- Holds the LED and circuit board of an optical encoder on the back of a motor.
- Datum: the housing's rear face and the shaft axis. Heights run rearward; angles run anticlockwise, seen from behind.
- Housing: 24 H7 hole on the axis; 2.05 mm locating hole at 0° and M2 threads at 90°, 210° and 330°, all 20.2 mm from the axis.
- Board: 46 mm across, underside at 11.5 mm, 1.6 mm thick, on the same M2 screws. Locating holes of 1.5 mm at 196° and 344°, same radius.
- LED: can 4.7 mm and 4 mm high, flange 5.4 mm with a 1 mm tab toward 315°, shining rearward 13.3 mm from the axis at 270°. Its two leads, 2.54 mm apart, enter the board 20.2 mm from the axis.
- A 32 mm disc turns between 7.5 and 8.6 mm on a 16 mm hub. A key must reach the hub at 45° and 135°, 4 mm up, and a feeler strip the 0.25 mm gap between the disc and the sensor under the board, with the board in place.
- A cup of 46.6 mm bore surrounds it.
- Warm motor, to about 100 °C. 30,000 a year.

LED, disc and sensor must keep their places on a warm motor, so the base is moulded in PPS-GF40, which holds its size when hot.

A collar of 24.1 mm presses into the 24 mm hole and centres the base; a 2 mm peg clocks it. Three posts carry the board at 11.5 mm, and two pegs of 1.52 mm press into its holes. They are not opposite each other, so the board cannot go on half a turn out.

Each post is stiffened by a piece of rim wall 46° long. The spaces between stay open, which lets the key in at 45° and 135°, and the feeler strip in at a slant beside the LED's lead tower.

The LED goes in from below, into a pocket 2.5 mm deep, with its can in a close tube. Its top then stands about 1 mm under the disc. A hollow tower 2 mm outside the disc's edge guides the leads up, and two funnels, narrowing from 1.7 to 0.7 mm, bring them to the board's holes unseen.

The core forms posts, tube and tower; the cavity forms collar and pocket. No slides are needed.

CAD program (CadQuery, mm):

```python
"""Encoder base. z = 0 sits on the rear housing, where a collar centres it and a peg clocks it. Three posts carry the board and two pegs locate it; between them a key and a feeler strip reach the code wheel."""

from math import cos, radians, sin, sqrt
import cadquery as cq

EDGE = 0.3
M2_CLEAR = 2.4
BOARD_T = 1.6
TAIL_HOLE = 24
ENCODER_D, ENCODER_WALL, ENCODER_H, POST_CIRCLE, ENCODER_POST_D, POST_ANGLE, WALL_ARC = 46, 1.6, 11.5, 40.4, 4.8, 90, 46
COLLAR_H, COLLAR_PRESS, CLOCK_PEG_D, CLOCK_PEG_ANGLE = 2.2, 0.1, 2, 0
BOARD_PEG_D, BOARD_PEG_ANGLES, BOARD_PEG_PRESS = 1.5, (196, 344), 0.02
TRACK_AT = 13.3
LED_D = 4.7
LED_PITCH = 2.54
LED_SEAT = 2.5
LED_TUBE_H = 6
LED_POCKET_W = 6.4
LED_HOLE = 0.7
FUNNEL_D = 1.7
LED_PADS = ((-LED_PITCH / 2, -POST_CIRCLE / 2), (LED_PITCH / 2, -POST_CIRCLE / 2))


def polar(radius, angle):
    return radius * cos(radians(angle)), radius * sin(radians(angle))


def circle_of(diameter, count, start):
    return [polar(diameter / 2, start + 360 * k / count) for k in range(count)]


ENCODER_SCREWS = circle_of(POST_CIRCLE, 3, POST_ANGLE)
CLOCK_PEG = polar(POST_CIRCLE / 2, CLOCK_PEG_ANGLE)
BOARD_PEGS = [polar(POST_CIRCLE / 2, a) for a in BOARD_PEG_ANGLES]


def level(z):
    return cq.Workplane("XY", origin=(0, 0, z))


def discs(z, places, diameter, depth, angle):
    return level(z).pushPoints(places).circle(diameter / 2).extrude(depth, taper=angle)


def led_pocket(z, depth, angle, grow=0):
    """Room for the LED's flange and tab, and for its leads out to the tower."""
    reach = POST_CIRCLE / 2 + 1.1 + grow
    half = LED_POCKET_W / 2 + grow
    corner = -sqrt(reach**2 - half**2)
    return (
        level(z)
        .moveTo(half, -TRACK_AT)
        .threePointArc((0, half - TRACK_AT), (-half, -TRACK_AT))
        .lineTo(-half, corner)
        .threePointArc((0, -reach), (half, corner))
        .close()
        .extrude(depth, taper=angle)
    )


def lead_tower(z, depth, angle, grow=0):
    outline = cq.Sketch().rect(2 * LED_PITCH + 2 * grow, 2 + 2 * grow).vertices().fillet(0.5)
    return (
        cq.Workplane("XY", origin=(0, -POST_CIRCLE / 2, z))
        .placeSketch(outline)
        .extrude(depth, taper=angle)
    )


def led_tube():
    """The base round the LED: a roof over its pocket, a tube for its can, and a tower that guides its leads to the board."""
    return (
        led_pocket(0, LED_SEAT + 1.3, 1, grow=1.3)
        .union(discs(ENCODER_WALL, led, LED_D + 2.6, LED_TUBE_H - ENCODER_WALL, 1))
        .union(lead_tower(ENCODER_WALL, ENCODER_H - 0.3 - ENCODER_WALL, 0.5, grow=1.2))
    )


def post_slot(width):
    """A drafted post on the x axis, long enough to run out through the rim."""
    return (
        level(ENCODER_WALL)
        .center(POST_CIRCLE / 2 + 2, 0)
        .slot2D(4 + width, width)
        .extrude(ENCODER_H - ENCODER_WALL, taper=0.75)
    )


def turned(body, angle):
    return body.rotate((0, 0, 0), (0, 0, 1), angle)


outside, collar, led = ENCODER_D / 2, (TAIL_HOLE + COLLAR_PRESS) / 2, [(0, -TRACK_AT)]
base = (
    cq.Workplane("XZ")
    .polyline([(collar - 1.4, -COLLAR_H), (collar - EDGE, -COLLAR_H), (collar, EDGE - COLLAR_H), (collar, 0), (outside, 0), (outside - 0.05, ENCODER_WALL),
               (collar - 1.5, ENCODER_WALL)])
    .close()
    .revolve(360, (0, 0, 0), (0, 1, 0))
)
base = base.cut(
    cq.Workplane("XY", origin=(0, -collar, -COLLAR_H))
    .box(LED_POCKET_W + 2, collar, COLLAR_H, centered=(True, True, False))
)
base = base.union(level(-COLLAR_H).pushPoints([CLOCK_PEG]).circle(CLOCK_PEG_D / 2).extrude(COLLAR_H))

post_h = ENCODER_H - ENCODER_WALL
wall = (
    level(ENCODER_WALL)
    .polyline([(0, 0), polar(ENCODER_D, -WALL_ARC / 2), polar(ENCODER_D, WALL_ARC / 2)])
    .close()
    .extrude(post_h, taper=0.75)
    .cut(discs(ENCODER_WALL, [(0, 0)], 2 * (outside - ENCODER_WALL - 0.1), post_h, -0.75))
    .union(post_slot(ENCODER_POST_D + 0.2))
)
posts = turned(wall, POST_ANGLE)
for k in (1, 2):
    posts = posts.union(turned(wall, POST_ANGLE + 120 * k))
for angle in BOARD_PEG_ANGLES:
    posts = posts.union(turned(post_slot(BOARD_PEG_D + 0.7), angle))
posts = posts.intersect(discs(ENCODER_WALL, [(0, 0)], 2 * (outside - 0.05), post_h, 0.75))
base = base.union(posts)

base = base.union(
    level(ENCODER_H).pushPoints(BOARD_PEGS).circle((BOARD_PEG_D + BOARD_PEG_PRESS) / 2).extrude(BOARD_T)
)
base = base.edges(">Z").chamfer(EDGE)
base = base.cut(discs(ENCODER_H, ENCODER_SCREWS, M2_CLEAR + 0.2, -ENCODER_H, 0.5))

# The LED goes in from below, and its leads find two funnels in the tower's top
base = (
    base.union(led_tube())
    .cut(led_pocket(0, LED_SEAT, 1))
    .cut(discs(LED_SEAT, led, LED_D + 0.12, LED_TUBE_H - LED_SEAT, 0.6))
    .cut(lead_tower(LED_SEAT, ENCODER_H - 1.8 - LED_SEAT, 0.5))
)
for pad in LED_PADS:
    funnel = cq.Solid.makeCone(FUNNEL_D / 2, LED_HOLE / 2, 1.5, cq.Vector(*pad, ENCODER_H - 1.8))
    base = base.cut(cq.Workplane(obj=funnel))

result = base
```
